Your part holds the two bearings on which a drone's tail tilts. The datum is the front face of a fixed aluminium plate; lengths run aft along the tilt axis.

The plate is 3.04 mm thick, with a 24.2 mm hole on the axis and four 2.9 mm holes at 14.3 mm to each side, 7 mm above and below. We fix to its rear face.

The bearings are 6801 (12 x 21 x 5 mm), at 0 to 5 and 53 to 58. Between them a shaft spacer turns, 18.4 mm across. The tail's turning parts begin at 58 on a 14.8 mm collar, and spread out from 62. A servo stands behind the plate, its nearest side 16.6 mm below the axis.

At worst the rotor loads the rear bearing with 133 N and the front one with 113 N the other way. Keep it light. We need 100 a year.

Two bearing seats on one axis call for turning, and 6061 aluminium keeps the part light. The seats are 20.98 mm, a light press for the outer rings, which rest on shoulders of the 19 mm bore. That bore clears the spacer by 0.3 mm.

The front is a 24 mm spigot that centres in the plate. Behind it a flange 38 mm across and 4.5 mm thick takes four M2.5 threads. As a full circle it would reach 19 mm down, into the servo at 16.6, so it has flats at 13 mm above and below.

Between the seats the outside narrows to 21.6 mm, a wall of 1.3 mm, which saves about 9 g. At the waist's front end the moment is 133 x (55.5 - 12) = 5,800 N mm. Over 397 mm³ that is 15 MPa, so the thin wall is ample.

CAD program (build123d, mm):

```python
"""Bearing housing."""

from build123d import *

FRAME_T = 3.04
TAIL_BEARING, HOUSING_L, HOUSING_D, FLANGE_D, FLANGE_T, FLANGE_FLAT = (12, 21, 5), 58, 24, 38, 4.5, 13  # 6801
HOUSING_SEAT, HOUSING_BORE, HOUSING_WAIST = TAIL_BEARING[1] - 0.02, 19, (21.6, 9, 51)  # seat N7; the waist's diameter, from, to
HOUSING_SCREWS = [(x, y) for x in (-14.3, 14.3) for y in (-7, 7)]
WAYS = {"x": Vector(1, 0, 0), "y": Vector(0, 1, 0), "z": Vector(0, 0, 1)}
CUT = Mode.SUBTRACT


def across(way, level):
    return {"x": Plane.YZ.offset(level), "y": Plane.XZ.offset(-level), "z": Plane.XY.offset(level)}[way]


def boss(d, start, end, at=((0, 0),), way="z", mode=Mode.ADD):
    with BuildSketch(across(way, start), mode=Mode.PRIVATE) as plan:
        with Locations(*at):
            Circle(d / 2)
    extrude(plan.sketch, end - start, dir=WAYS[way], mode=mode)


def bore(d, start, end, at=((0, 0),), way="z"):
    boss(d, start, end, at, way, CUT)


def pad(w, h, start, end, at=((0, 0),), way="z", r=0, mode=Mode.ADD):
    with BuildSketch(across(way, start), mode=Mode.PRIVATE) as plan:
        with Locations(*at):
            RectangleRounded(w, h, r) if r else Rectangle(w, h)
    extrude(plan.sketch, end - start, dir=WAYS[way], mode=mode)


def pocket(w, h, start, end, at=((0, 0),), way="z", r=0):
    pad(w, h, start, end, at, way, r, CUT)


def turned(profile, place=Location(), mode=Mode.ADD):
    """Revolves corners (radius, height) about the z axis of a place."""
    at = Plane(place)
    with BuildSketch(Plane(at.origin, at.x_dir, -at.y_dir), mode=Mode.PRIVATE) as half:
        Polygon(*profile, align=None)
    revolve(half.sketch, Axis(at.origin, at.z_dir), mode=mode)


with BuildPart() as part:
    r, seat, wide, flange = HOUSING_D / 2, HOUSING_SEAT / 2, TAIL_BEARING[2], FRAME_T + FLANGE_T
    turned([(seat + 0.3, 0), (r - 0.3, 0), (r, 0.3), (r, FRAME_T), (FLANGE_D / 2, FRAME_T), (FLANGE_D / 2, flange), (r, flange), (r, HOUSING_WAIST[1]), (HOUSING_WAIST[0] / 2, HOUSING_WAIST[1] + 3),
            (HOUSING_WAIST[0] / 2, HOUSING_WAIST[2] - 3), (r, HOUSING_WAIST[2]), (r, HOUSING_L - 0.3), (r - 0.3, HOUSING_L), (seat + 0.3, HOUSING_L), (seat, HOUSING_L - 0.3),
            (seat, HOUSING_L - wide), (HOUSING_BORE / 2, HOUSING_L - wide), (HOUSING_BORE / 2, wide), (seat, wide), (seat, 0.3)])
    pocket(FLANGE_D, 10, 0, flange, [(0, side * (FLANGE_FLAT + 5)) for side in (-1, 1)])
    bore(2.5, 0, flange, HOUSING_SCREWS)

result = part.part
```
